This part carries the saw's upper blade guide and lets it move 475 mm up and down. It runs in a housing 198 mm high with a groove 20.2 mm wide, where a sprung pad holds it by friction. The guide takes the lowest 47 mm of the part in an open pocket, and an M8 knob, 21 mm above the lower end, pulls it tight from the front. The guide's top edge meets the housing at the upper limit; at the lower limit the 10 mm head of an M6 screw in the part's rear face must land on the housing's top. At the lowest setting, 50 N of feed pressure acts 544 mm below the housing, and bending should stay under 1.5 mm. It is washed daily. Yearly need: 800.

A square section fills the groove and keeps the guide from turning about the bar, so no key is needed. Bright 304 square bar already has the finish to slide on; it is only sawn, drilled and tapped.

Stiffness sets the size. The groove leaves 0.2 mm of play, so the bar bears on the housing's two ends, 198 mm apart, and bends between them too. For 20 mm, 50 N at 544 mm bends it by 50 x 544² x (544 + 198) / (3 x 193,000 x 13,333) = 1.4 mm, just under the 1.5 mm allowed. A 16 mm bar would give 3.5 mm. Stress is low, 27 N m / 1333 mm³ = 20 MPa.

The stop's M6 thread lies 725 mm from the lower end: 47 mm in the guide, 475 mm of travel, 198 mm of housing and 5 mm for half the screw's head. It is blind, so the pad's face stays unbroken. The M8 thread for the knob goes right through, 21 mm from the end. The bar is 780 mm long.

The part in CadQuery (millimetres):

```python
"""Slide bar."""

from math import radians, tan
import cadquery as cq

PITCH = {4: 0.7, 5: 0.8, 6: 1, 8: 1.25, 10: 1.5, 12: 1.75, 16: 2}
BAR = 20
BAR_Z = (1045, 1825)
BAR_STOP = 1770
GUIDE_Z = 1013
KNOB_Z = 53


def holes(point, d, depth):
    return cq.Workplane("XZ", origin=point).circle(d / 2).extrude(depth)


def blind(point, d, depth):
    """Drilled holes that end in the drill's point."""
    tip = d / 2 / tan(radians(59))
    return (
        cq.Workplane("XY", origin=point)
        .polyline([(0, 0), (d / 2, 0), (d / 2, -depth), (0, -depth - tip)])
        .close()
        .revolve(360, (0, 0), (0, 1))
    )


def tapped(point, d, depth):
    drilled = blind(point, round(d - PITCH[d], 1), depth + 3 * PITCH[d])
    return drilled.union(holes(point, d, depth))


bar = (
    cq.Workplane("XY")
    .box(BAR, BAR, BAR_Z[1] - BAR_Z[0], centered=(True, True, False))
    .cut(holes((0, BAR / 2, GUIDE_Z + KNOB_Z - BAR_Z[0]), 8, BAR))
    .cut(tapped((0, BAR / 2, BAR_STOP - BAR_Z[0]), 6, 12))
)

result = bar
```
